Close the rear of a humanoid robot's torso. x is from the middle, y rearward, z up from the floor.

- Front cover: meets yours at y = 0; flat sides 302 apart.
- Frame: M3 threads at y = 34, at x, z = (±154, 978), (±80, 847), (±76, 793).
- Two exhaust fans, 50 × 50 × 10, screws 40 apart, centred at (±48, 992).
- Three 16 mm panel fittings: a stop button at (0, 925), struck by hand, and two at (±26, 792).
- A key must reach battery screws at (±92, 808) and (±92, 884), y = 34, with the cover on.
- Battery door, left side: y −29 to 33, z 785 to 903.
- Shoulder axes leave through (±184, 992), rising 20°; their 73 mm seats stay open.
- The head starts at z = 1045; its posts pass up within y = ±25.
- Behind y = 40, the hip drives and their own cover take up the room below z = 770. Below z = 745 stay within x = ±130, for the legs.

Indoors, 40 a year.

Forty large, deeply curved shells a year don't justify a mould, and printing lets me build every mount into the wall. It is sintered in PA12, 2.5 mm thick, then filled, sanded and painted.

Six bosses reach in to the frame's threads. Their holes are 3.6 mm, coarse for M3, because they lie far apart on a large print. Four tubes with 8 mm bores lead a key straight to the battery's screws.

The back is curved, but fans and fittings need flats. Each fan sits on a thick pad at y = 85, with five slots through it and pilot holes for tapping screws. The three fittings get 24 mm spot faces at y = 94 over a panel 4 mm thick, stiffer than the wall where the stop button is struck.

The door opening is cut 0.4 mm larger all round than the door. At the bottom the cover stops 1.5 mm above its neighbour.

The part in CadQuery (millimetres):

```python
"""Back cover. With two fan grilles and flats for stop button, power button and charging socket."""

import math
import cadquery as cq

HIP_ROLL_Z = 708
SHOULDER_ROOT, SHOULDER_TILT = (184, 0, 992), 20
COARSE_CLEARANCE = 3.6  # ISO 273, for screws that lie far apart in a printed cover
SOCKET_HEAD = 5.5  # ISO 4762
WALL = 2.5
TORSO_SECTION = (151, 98, 70, 520)  # half width, half depth, corner radius, radius of the front
TORSO_BOTTOM, TORSO_TOP = 662, 1041
TORSO_TOP_R, ROOT_BLEND, ROOT_D = 14, 42, 94
HIP_ARCH, HIP_ARCH_R = [(200, 767), (130, 767), (121, 700), (121, 600), (200, 600)], 22
COVER_WIDTH = 379  # the lips under the shoulder roots end here, for the printer's room
CHEST_SCREWS = [(154, 978), (80, 847)]
BACK_SCREW = (76, 793)
FRAME_Y, FRAME_T = 30, 4
DECK_Z = 1024
DECK_T = 8
DECK_X = 134
HIP_COVER_R = 62
BATTERY, BATTERY_SCREWS = (230, 56, 112), [(x, z) for x in (-92, 92) for z in (808, 884)]
DOOR, DOOR_GAP = (-29, 33, 785, 903), 0.4
FAN, FAN_X, FAN_Z, FAN_Y, FAN_PITCH, FAN_SCREW = (50, 10), 48, 992, 85, 40, (2.9, 16)
STOP_Z, SOCKET_Z, SOCKET_X, PANEL_Y = 925, 792, 26, 94
POST_FLOOR, REACH = 3, 90
FRAME_FACE = FRAME_Y + FRAME_T

ROOT = cq.Location(SHOULDER_ROOT, (0, 90 - SHOULDER_TILT, 0))  # z along the shoulder's pitch axis
POSTS = [(side * x, z) for x, z in CHEST_SCREWS + [BACK_SCREW] for side in (-1, 1)]
FAN_SEATS = [(side * FAN_X, FAN_Z) for side in (-1, 1)]
PANEL_SPOTS = [(0, STOP_Z), (SOCKET_X, SOCKET_Z), (-SOCKET_X, SOCKET_Z)]  # stop button, power button, charging socket
PANEL_T = 4


def oval(a, b, r, crown):
    """Flat sides at +-a, a front and a back of radius crown at +-b, and corners of radius r."""
    side = math.sqrt((crown - r) ** 2 - (a - r) ** 2) - (crown - b)
    x = (a - r) * crown / (crown - r)
    y = math.sqrt(crown**2 - x**2) - (crown - b)
    return (
        cq.Workplane("XY", origin=(0, 0, TORSO_BOTTOM))
        .moveTo(a, -side)
        .lineTo(a, side)
        .tangentArcPoint((x, y), relative=False)
        .threePointArc((0, b), (-x, y))
        .tangentArcPoint((-a, side), relative=False)
        .lineTo(-a, -side)
        .tangentArcPoint((-x, -y), relative=False)
        .threePointArc((0, -b), (x, -y))
        .tangentArcPoint((a, -side), relative=False)
        .close()
    )


def pegs(d, spots, start, end):
    """Cylinders at each spot (x, z), from start to end along y."""
    return cq.Workplane("XZ", origin=(0, start, 0)).pushPoints(spots).circle(d / 2).extrude(start - end)


def torso_body(wall=0):
    body = oval(*[size - wall for size in TORSO_SECTION]).extrude(TORSO_TOP + 140 - TORSO_BOTTOM)
    cone = cq.Solid.makeCone(ROOT_D / 2 + 7 - wall, ROOT_D / 2 - 5 - wall, 170, cq.Vector(0, 0, -100))
    body = body.union(cq.Workplane(obj=cone.moved(ROOT)))
    body = body.edges("%BSPLINE").fillet(ROOT_BLEND + wall)
    body = body.cut(cq.Workplane(cq.Plane(ROOT)).workplane(offset=-wall).rect(400, 400).extrude(150 + wall))
    body = body.cut(cq.Workplane("XY", origin=(0, 0, TORSO_TOP - wall)).rect(800, 800).extrude(400))
    body = body.faces(">Z").edges().fillet(TORSO_TOP_R - wall)
    body = body.cut(cq.Workplane("YZ").center(0, 900).rect(800, 1000).extrude(-400))
    return body.mirror("YZ", union=True)


# the room inside, less all that stands in it
fan_pads = (
    cq.Workplane("XZ", origin=(0, FAN_Y, 0))
    .pushPoints(FAN_SEATS)
    .rect(FAN[0], FAN[0])
    .extrude(-15)
    .edges("|Y")
    .fillet(4)
)
room = (
    torso_body(WALL)
    .cut(pegs(SOCKET_HEAD + 3.6, POSTS, FRAME_FACE, FRAME_FACE + REACH))
    .cut(pegs(12, BATTERY_SCREWS, FRAME_FACE + 5, FRAME_FACE + REACH))  # tubes that lead a key to the battery's screws
    .cut(fan_pads)
    .cut(pegs(30, PANEL_SPOTS, PANEL_Y - PANEL_T, PANEL_Y + 10))
)

cover = torso_body().cut(room)
cover = cover.cut(cq.Workplane("XZ").center(0, 900).rect(800, 1000).extrude(200))

# hip arches, lips and openings of the shoulder roots
hip_arch = (
    cq.Workplane("XZ")
    .polyline(HIP_ARCH)
    .close()
    .extrude(120, both=True)
    .edges(cq.selectors.NearestToPointSelector((130, 0, 767)))
    .fillet(HIP_ARCH_R)
)
lip = cq.Workplane("YZ", origin=(COVER_WIDTH / 2, 0, 950)).rect(120, 100).extrude(220 - COVER_WIDTH / 2)
opening = cq.Workplane(cq.Plane(ROOT)).workplane(offset=-WALL - 0.5).circle((ROOT_D - 8) / 2).extrude(WALL + 1.5)
for tool in (hip_arch, lip, opening):
    cover = cover.cut(tool).cut(tool.mirror("YZ"))

# the hip cover takes over here
cover = cover.cut(
    cq.Workplane("XY", origin=(0, 80, 600)).rect(400, 80).extrude(HIP_ROLL_Z + HIP_COVER_R + 1.5 - 600)
)

deck = (
    cq.Workplane("XY", origin=(0, 0, DECK_Z + DECK_T))
    .rect(2 * (DECK_X + 4), 2 * FRAME_Y)
    .extrude(TORSO_TOP + 1 - DECK_Z - DECK_T)
    .edges("|Z")
    .fillet(12)
)
cover = cover.cut(deck)

# screw holes
cover = (
    cover.cut(pegs(8, BATTERY_SCREWS, FRAME_FACE, FRAME_FACE + REACH))
    .cut(pegs(COARSE_CLEARANCE, POSTS, FRAME_FACE, FRAME_FACE + REACH))
    .cut(pegs(SOCKET_HEAD + 0.6, POSTS, FRAME_FACE + POST_FLOOR, FRAME_FACE + REACH))
)

# battery door
front, back, bottom, top = DOOR
door = (
    cq.Workplane("YZ", origin=(BATTERY[0] / 2 - 1, 0, 0))
    .center((front + back) / 2, (bottom + top) / 2)
    .rect(back - front + 2 * DOOR_GAP, top - bottom + 2 * DOOR_GAP)
    .extrude(200 - (BATTERY[0] / 2 - 1))
    .edges("|X")
    .fillet(4 + DOOR_GAP)
)
cover = cover.cut(door)

# fan grilles
for rise, width in ((0, 46), (-7, 44), (7, 44), (-14, 34), (14, 34)):
    cover = cover.cut(
        cq.Workplane("XZ", origin=(0, FAN_Y - 1, 0))
        .pushPoints([(x, z + rise) for x, z in FAN_SEATS])
        .slot2D(width, 4.5)
        .extrude(-16)
    )
fan_spots = [
    (x + dx * FAN_PITCH / 2, z + dz * FAN_PITCH / 2) for x, z in FAN_SEATS for dx in (-1, 1) for dz in (-1, 1)
]
cover = cover.cut(pegs(2.2, fan_spots, FAN_Y, FAN_Y + FAN_SCREW[1] - FAN[1] + 1))

# flats for the buttons and the socket
cover = cover.cut(pegs(24, PANEL_SPOTS, PANEL_Y, PANEL_Y + 10))
cover = cover.cut(pegs(16.3, PANEL_SPOTS, PANEL_Y - PANEL_T, PANEL_Y))

result = cover
```
